A steering servo needs a lid that closes its gear room and supports the upper ends of its shafts; 200,000 are needed a year. Take the footprint's centre on the servo's floor as datum, in mm, with x away from the output.

The lid meets the 28.2 x 13.5 body at z = 19.6, over lips whose crush beads measure 26.18 x 11.48. Four 1.4 thread-forming screws on 24.6 x 9.9 rise to z = 23.1. At x = -7.1 a 6.0 output journal passes out, loaded sideways with 57 N; its 10.9 wheel ends at z = 28.25 and a 6.6 thrust ring at 29.05. A 40-degree tab on that wheel, 0.8 high and pointing to -x at centre, must be stopped 93 degrees each way against 0.226 N m.

A 1.2 pin at x = 0.1 ends at z = 29.95, its 4.98 pinion at 28.25. A 1.0 pin at x = 6.7 ends at z = 25.65, its gear at 23.9. The steering arm sweeps at z = 30.8.

Three shafts must line up with the body below, so one core forms the room, the output bore and both pin sockets in a single PBT-GF30 moulding.

The roof follows the gears. It is at 30.2 mm over the output and drops to a plateau at 27.2 mm toward the far end, where the short pin stops early. The tall pinion on the middle pin needs more height than that, so a round hump, 6.0 mm across inside, clears its 4.98 mm tips. A 0.5 mm cap gives the pin's socket depth and stays 0.1 mm under the arm.

The output runs in a 6.06 mm bore. A 0.4 mm collar lengthens it to 1.4 mm, of which about 1.1 mm bears: 57 / (6.0 x 1.1) = 8.6 MPa.

Two ribs under the roof stop the tab, overlapping it by 0.6 mm in height. The corner posts have 1.2 mm pilots for the screws, which also core out thick plastic.

The model, in CadQuery:

```python
"""Gear cover."""

import math
import cadquery as cq

CASE_L, CASE_W, CASE_R = 28.2, 13.5, 0.75
SEAM_STEP = 0.05  # both covers stand back from the middle case's mouth
WALL = 1.0
DRAFT = 0.5
LEAD_IN, RIM_LEAD_IN = 0.2, 0.3
ROOM_BLEND = 0.3
EDGE_R, FOOT_BLEND, RIM_R = 0.2, 0.1, 0.08
Z_UPPER_SEAM = 19.6
Z_SHOULDER, Z_PLATEAU, Z_TOP = 25.1, 27.2, 30.2
STEP_X, STEP_CHAMFER, MITRE_R = 0.3, 0.7, 0.3
HUMP_D, HUMP_BLEND = 8.0, 0.5
CAP_D, CAP_H, CAP_R = 2.8, 0.5, 0.35
COLLAR_D, COLLAR_H, COLLAR_R = 8.7, 0.4, 0.25
SLOPE_X, SLOPE_BLEND = 4.4, 3
PLATEAU_X, PLATEAU_FOOT_X, PLATEAU_W, PLATEAU_FOOT_W, PLATEAU_R = 12.0, 13.1, 11.8, 12.1, 0.4
LABEL_X, LABEL_L, LABEL_W, LABEL_DEPTH, LABEL_R = 8.0, 7.3, 11.1, 0.2, 0.25
DIMPLE_D, DIMPLE_FLOOR_D, DIMPLE_DEPTH, DIMPLE_R = 3.0, 1.8, 0.5, 0.5
PIP_D, PIP_H = 1.0, 0.1
SCREW_INSET = 1.8
SCREW_POINT = 0.4
SCREW_CLEAR_D, PILOT_D = 1.6, 1.2
POST_R = 1.45
CENTRES_2, CENTRES_4 = 6.6, 7.2
X_OUTPUT = -7.1
X_MIDDLE = X_OUTPUT + CENTRES_4
X_FAR = X_MIDDLE + CENTRES_2
TRAVEL, OVERTRAVEL = 90, 3  # the controller's travel each way from centre; the hard stops lie beyond it
JOURNAL_PLAY = 0.06  # the output in the cover; at 60 C the acetal takes up 0.02 of it
PIN_PLAY = 0.01
Z_DECK, DECK_T = 17.9, 0.9
GEAR_GAP, FACE_GAP, END_FLOAT = 0.2, 0.15, 0.15
LONG_PIN_D, LONG_PIN_L, SHORT_PIN_D, SHORT_PIN_L = 1.2, 12.5, 1.0, 6
SHORT_SOCKET = 1.2
SOCKET_FLOOR = 0.45
PIN_BOSS_D = 2.8
FACE_1, FACE_2, FACE_3, FACE_4 = 0.9, 1.25, 2.0, 4.3
WEB_2 = 0.8
PINION_L = 1.25
PINION_PROUD = 0.1
JOURNAL_D = 6.0
THRUST_D = 6.6
TAB_ANGLE = 40
STOP_T = 1.2
STOP_REACH = 6.9
Z_UNDER_DECK = Z_DECK - DECK_T
Z_ROOF = Z_TOP - WALL
Z_GEAR_1 = Z_DECK + FACE_GAP
Z_PINION = Z_GEAR_1 + FACE_1 + PINION_PROUD - PINION_L
Z_HOOD_CEILING = Z_PINION + PINION_L + END_FLOAT
Z_LONG_PIN, Z_SHORT_PIN = Z_UNDER_DECK + SOCKET_FLOOR, Z_HOOD_CEILING + SOCKET_FLOOR
Z_HOOD = Z_SHORT_PIN + SHORT_SOCKET
Z_GEAR_2 = Z_HOOD + WEB_2 - FACE_2
Z_GEAR_3 = Z_GEAR_2 + FACE_2 + FACE_GAP
Z_PINION_3_TOP = Z_GEAR_3 + FACE_3 + PINION_PROUD
Z_WHEEL_4 = Z_GEAR_3 + FACE_3 + FACE_GAP
Z_WHEEL_4_TOP = Z_WHEEL_4 + FACE_4
SCREW_DX, SCREW_DY = CASE_L - 2 * SCREW_INSET, CASE_W - 2 * SCREW_INSET


def level(z, x=0):
    return cq.Workplane("XY", origin=(x, 0, z))


def underside(x, y, z):
    """A place on a face that looks down."""
    return cq.Workplane(cq.Plane(origin=(x, y, z), xDir=(1, 0, 0), normal=(0, 0, -1)))


def cone(r_low, r_high, height, x, y, z):
    """An upright cone that stands on z."""
    return cq.Workplane(obj=cq.Solid.makeCone(r_low, r_high, height, cq.Vector(x, y, z)))


def lean(height):
    return height * math.tan(math.radians(DRAFT))


def edges_at(part, *heights):
    def lies_level(e):
        box = e.BoundingBox()
        return any(abs(box.zmin - z) < 1e-3 and abs(box.zmax - z) < 1e-3 for z in heights)

    return part.edges().filter(lies_level)


def round_edges(edges, radius):
    """Fillet the selected edges without merging the part's other faces."""
    return edges.newObject([edges.findSolid().fillet(radius, edges.vals())])


def ruled_loft(*sections):
    """A ruled solid through plans, each given with its height."""
    plans = [plan.moved(cq.Location((0, 0, z))) for z, plan in sections]
    return cq.Workplane("XY").placeSketch(*plans).loft(ruled=True)


def rounded_plan(length, width, radius, x=0):
    """A rounded rectangle centred on x."""
    return cq.Sketch().push([(x, 0)]).rect(length, width).reset().vertices().fillet(radius).reset()


def room_plan(wall, post_r):
    """The room inside the walls, with a screw post in each corner."""
    corner = SCREW_INSET + post_r
    x_wall, y_wall = CASE_L / 2 - wall, CASE_W / 2 - wall
    x_post, y_post = CASE_L / 2 - corner, CASE_W / 2 - corner
    on_wall = "<X or >X or <Y or >Y"
    return (
        cq.Sketch()
        .polygon(
            [
                (x_wall, y_post),
                (x_post, y_post),
                (x_post, y_wall),
                (-x_post, y_wall),
                (-x_post, y_post),
                (-x_wall, y_post),
                (-x_wall, -y_post),
                (-x_post, -y_post),
                (-x_post, -y_wall),
                (x_post, -y_wall),
                (x_post, -y_post),
                (x_wall, -y_post),
                (x_wall, y_post),
            ]
        )
        .vertices(f"not ({on_wall})")
        .fillet(post_r)
        .reset()
        .vertices(on_wall)
        .fillet(ROOM_BLEND)
        .reset()
    )


def room(wall, post_r, z_mouth, z_end):
    """The drafted room of a case moulding, from its mouth inward."""
    inset = lean(abs(z_end - z_mouth))
    return ruled_loft((z_mouth, room_plan(wall, post_r)), (z_end, room_plan(wall + inset, post_r + inset)))


def mouth(wall, post_r, z):
    """The lead-in of a room that opens downward; it is narrower round the screw posts."""
    return ruled_loft(
        (z, room_plan(wall - RIM_LEAD_IN, post_r - LEAD_IN)),
        (z + RIM_LEAD_IN + LEAD_IN / 2, room_plan(wall + LEAD_IN / 2, post_r + LEAD_IN / 2)),
    )


def step_plan(inset, corner_r, blend_r):
    """The cover's upper step with the hump over the middle pin."""
    x_end, x_step, y_side = -CASE_L / 2 + inset, STEP_X + SEAM_STEP - inset, CASE_W / 2 - inset
    hump_r = HUMP_D / 2 + SEAM_STEP - inset
    y_hump = math.sqrt(hump_r**2 - (x_step - X_MIDDLE) ** 2)
    outline = (
        cq.Workplane("XY")
        .moveTo(x_step, -y_hump)
        .threePointArc((X_MIDDLE + hump_r, 0), (x_step, y_hump))
        .lineTo(x_step, y_side)
        .lineTo(x_end, y_side)
        .lineTo(x_end, -y_side)
        .lineTo(x_step, -y_side)
        .close()
    )
    return (
        cq.Sketch()
        .face(outline.val())
        .vertices("not (<Y or >Y)")
        .fillet(blend_r)
        .reset()
        .vertices("<Y or >Y")
        .fillet(corner_r)
        .reset()
    )


half_l = CASE_L / 2
z_foot, z_chamfer = Z_PLATEAU - 2 * EDGE_R, Z_TOP - STEP_CHAMFER
inset_low, inset_high = (SEAM_STEP + lean(z - Z_UPPER_SEAM) for z in (z_foot, z_chamfer))
z_ceiling, z_label = Z_PLATEAU - WALL, Z_PLATEAU - LABEL_DEPTH

# Skirt with sloping shoulders
cover = (
    level(Z_UPPER_SEAM)
    .placeSketch(rounded_plan(CASE_L - 2 * SEAM_STEP, CASE_W - 2 * SEAM_STEP, CASE_R - SEAM_STEP))
    .extrude(Z_PLATEAU - Z_UPPER_SEAM, taper=DRAFT)
)
shoulder = (
    cq.Workplane("XZ")
    .polyline([(SLOPE_X, Z_PLATEAU), (half_l, Z_SHOULDER), (half_l, Z_PLATEAU)])
    .close()
    .extrude(CASE_W, both=True)
)
cover = cover.cut(shoulder).faces(">Z").edges(">X").fillet(SLOPE_BLEND)
cover = (
    cover.edges()
    .filter(lambda e: e.BoundingBox().zmin > Z_SHOULDER - EDGE_R)
    .filter(lambda e: abs(e.Center().x) > half_l - WALL or abs(e.Center().y) > WALL)
    .fillet(EDGE_R)
)

# Level plateau between the shoulders
plateau = ruled_loft(
    (Z_SHOULDER, rounded_plan(PLATEAU_FOOT_X, PLATEAU_FOOT_W, PLATEAU_R, PLATEAU_FOOT_X / 2)),
    (Z_PLATEAU, rounded_plan(PLATEAU_X, PLATEAU_W, PLATEAU_R, PLATEAU_X / 2)),
)
plateau = plateau.faces(">Z").edges().fillet(EDGE_R)
cover = cover.union(plateau)

# Blend at the plateau's foot, where its flanks stand high enough for one
slope = cq.Plane(origin=(SLOPE_X, 0, Z_PLATEAU), xDir=(0, 1, 0), normal=(Z_PLATEAU - Z_SHOULDER, 0, half_l - SLOPE_X))
cove = plateau.union(cq.Workplane(slope).rect(2 * CASE_W, 2 * CASE_L).extrude(-WALL)).intersect(
    level(Z_PLATEAU - CASE_W, SLOPE_X + 2 * WALL).box(CASE_L, CASE_W, CASE_W, centered=(False, True, False))
)
cove = (
    cove.faces(cq.selectors.ParallelDirSelector(slope.zDir))
    .faces(">Z")
    .edges("%BSPLINE")
    .fillet(FOOT_BLEND)
    .intersect(
        level(Z_PLATEAU)
        .rect(2 * (PLATEAU_FOOT_X + FOOT_BLEND), PLATEAU_FOOT_W + 2 * FOOT_BLEND)
        .extrude(-CASE_W)
    )
)
cover = cover.union(cove)

# Upper step and hump, chamfered all round
step = ruled_loft(
    (z_foot, step_plan(inset_low, CASE_R - inset_low, HUMP_BLEND)),
    (z_chamfer, step_plan(inset_high, CASE_R - inset_high, HUMP_BLEND)),
    (Z_TOP, step_plan(inset_high + STEP_CHAMFER, MITRE_R, HUMP_BLEND)),
)
step = edges_at(step, z_chamfer, Z_TOP).fillet(EDGE_R)
cover = cover.union(step, clean=False)

# Blend at the foot of step and hump
cove = step.union(level(Z_PLATEAU).rect(2 * CASE_L, 2 * CASE_W).extrude(-EDGE_R), clean=False)
cove = round_edges(edges_at(cove, Z_PLATEAU).filter(lambda e: e.Length() < 2 * CASE_W), FOOT_BLEND)
cove = cove.intersect(
    level(Z_PLATEAU, X_MIDDLE)
    .rect(HUMP_D + 2 * FOOT_BLEND, CASE_W - 2 * (inset_low + EDGE_R))
    .extrude(2 * FOOT_BLEND),
    clean=False,
)
cover = cover.union(cove, clean=False)

# Collar round the output, cap over the middle pin
for x, diameter, height, radius in ((X_OUTPUT, COLLAR_D, COLLAR_H, COLLAR_R), (X_MIDDLE, CAP_D, CAP_H, CAP_R)):
    cover = cover.union(level(Z_TOP, x).circle(diameter / 2).extrude(height), clean=False)
    cover = round_edges(edges_at(cover, Z_TOP + height), radius)
cover = round_edges(
    edges_at(cover, Z_TOP).filter(lambda e: e.geomType() == "CIRCLE" and e.IsClosed()),
    FOOT_BLEND,
)

# Label recess, with a dimple and its pip
recess = (
    level(z_label)
    .placeSketch(rounded_plan(LABEL_L, LABEL_W, LABEL_R, LABEL_X))
    .extrude(2 * LABEL_DEPTH)
    .faces("<Z")
    .edges()
    .fillet(FOOT_BLEND)
)
cover = cover.cut(recess, clean=False)
cover = round_edges(
    edges_at(cover, Z_PLATEAU).filter(
        lambda e: abs(e.Center().x - LABEL_X) < LABEL_L / 2 + 1e-3 and abs(e.Center().y) < LABEL_W / 2 + 1e-3
    ),
    RIM_R,
)
cover = cover.cut(
    cone(DIMPLE_FLOOR_D / 2, DIMPLE_D / 2, DIMPLE_DEPTH, LABEL_X, 0, z_label - DIMPLE_DEPTH),
    clean=False,
)
cover = round_edges(
    edges_at(cover, z_label, z_label - DIMPLE_DEPTH).filter(lambda e: e.geomType() == "CIRCLE" and e.IsClosed()),
    DIMPLE_R,
)
cover = cover.union(level(z_label - DIMPLE_DEPTH, LABEL_X).circle(PIP_D / 2).extrude(PIP_H), clean=False)

# Gear room, one wall under the outside
step_inside = STEP_X - WALL
gear_room = (
    cq.Workplane("XZ")
    .polyline(
        [
            (-half_l, Z_UPPER_SEAM),
            (half_l, Z_UPPER_SEAM),
            (half_l, Z_SHOULDER - WALL),
            (SLOPE_X, z_ceiling),
            (step_inside, z_ceiling),
            (step_inside - lean(Z_ROOF - z_ceiling), Z_ROOF),
            (-half_l, Z_ROOF),
        ]
    )
    .close()
    .extrude(CASE_W, both=True)
)
under_hump = (
    level(Z_SHOULDER - WALL, X_MIDDLE).circle(HUMP_D / 2 - WALL).extrude(Z_ROOF - Z_SHOULDER + WALL, taper=DRAFT)
)
under_plateau = (
    level(Z_SHOULDER - WALL)
    .placeSketch(rounded_plan(PLATEAU_X - WALL, PLATEAU_W - 2 * WALL, WALL, (PLATEAU_X - WALL) / 2))
    .extrude(z_label - Z_SHOULDER, taper=DRAFT)
)
gear_room = (
    gear_room.union(under_hump)
    .union(under_plateau)
    .intersect(room(SEAM_STEP + WALL, POST_R, Z_UPPER_SEAM, Z_TOP), clean=False)
)
cover = cover.cut(gear_room, clean=False).cut(mouth(SEAM_STEP + WALL, POST_R, Z_UPPER_SEAM), clean=False)

# Pin bosses, and a pad under the dimple
z_long_boss, z_short_boss = Z_WHEEL_4_TOP + END_FLOAT, Z_PINION_3_TOP + END_FLOAT
long_boss = level(z_long_boss, X_MIDDLE).circle(PIN_BOSS_D / 2).extrude(Z_ROOF - z_long_boss)
short_boss = level(z_short_boss, X_FAR).circle(PIN_BOSS_D / 2).extrude(z_label - WALL - z_short_boss)
pad = cone(
    DIMPLE_D / 2 - DIMPLE_DEPTH / 2,
    DIMPLE_D / 2 + DIMPLE_DEPTH / 2,
    DIMPLE_DEPTH,
    LABEL_X,
    0,
    z_label - WALL - DIMPLE_DEPTH,
)
cover = cover.union(long_boss, clean=False).union(short_boss, clean=False).union(pad, clean=False)
for x, z, diameter, pin_top in (
    (X_MIDDLE, z_long_boss, LONG_PIN_D, Z_LONG_PIN + LONG_PIN_L),
    (X_FAR, z_short_boss, SHORT_PIN_D, Z_SHORT_PIN + SHORT_PIN_L),
):
    cover = cover.copyWorkplane(underside(x, 0, z)).cskHole(
        diameter + PIN_PLAY, diameter + 2 * LEAD_IN, 90, depth=pin_top + END_FLOAT - z, clean=False
    )

# Two stop ribs for the output's tab
stop_angle = 180 - TRAVEL - OVERTRAVEL - TAB_ANGLE / 2
stop_from, z_stop = THRUST_D / 2 + FACE_GAP, Z_WHEEL_4_TOP + GEAR_GAP
rib = (
    cq.Workplane("XY")
    .box(STOP_REACH - stop_from, STOP_T, Z_ROOF - z_stop, centered=False)
    .translate((stop_from, -STOP_T, 0))
    .rotate((0, 0, 0), (0, 0, 1), stop_angle)
    .translate((X_OUTPUT, 0, z_stop))
)
cover = cover.union(rib, clean=False).union(rib.mirror("XZ"), clean=False)

# Output bearing; screw pilots that core the posts out
cover = cover.copyWorkplane(underside(X_OUTPUT, 0, Z_ROOF)).cskHole(
    JOURNAL_D + JOURNAL_PLAY, JOURNAL_D + 2 * LEAD_IN, 60, depth=WALL + COLLAR_H, clean=False
)
for end, z_end in ((-1, z_chamfer - WALL), (1, Z_SHOULDER - WALL)):
    depth = z_end - Z_UPPER_SEAM
    for side in (-1, 1):
        x, y = end * SCREW_DX / 2, side * SCREW_DY / 2
        pilot = cone(PILOT_D / 2, PILOT_D / 2 - lean(depth), depth, x, y, Z_UPPER_SEAM)
        clearance = cone(SCREW_CLEAR_D / 2, PILOT_D / 2 - LEAD_IN, 2 * SCREW_POINT, x, y, Z_UPPER_SEAM)
        cover = cover.cut(pilot, clean=False).cut(clearance, clean=False)

result = cover
```
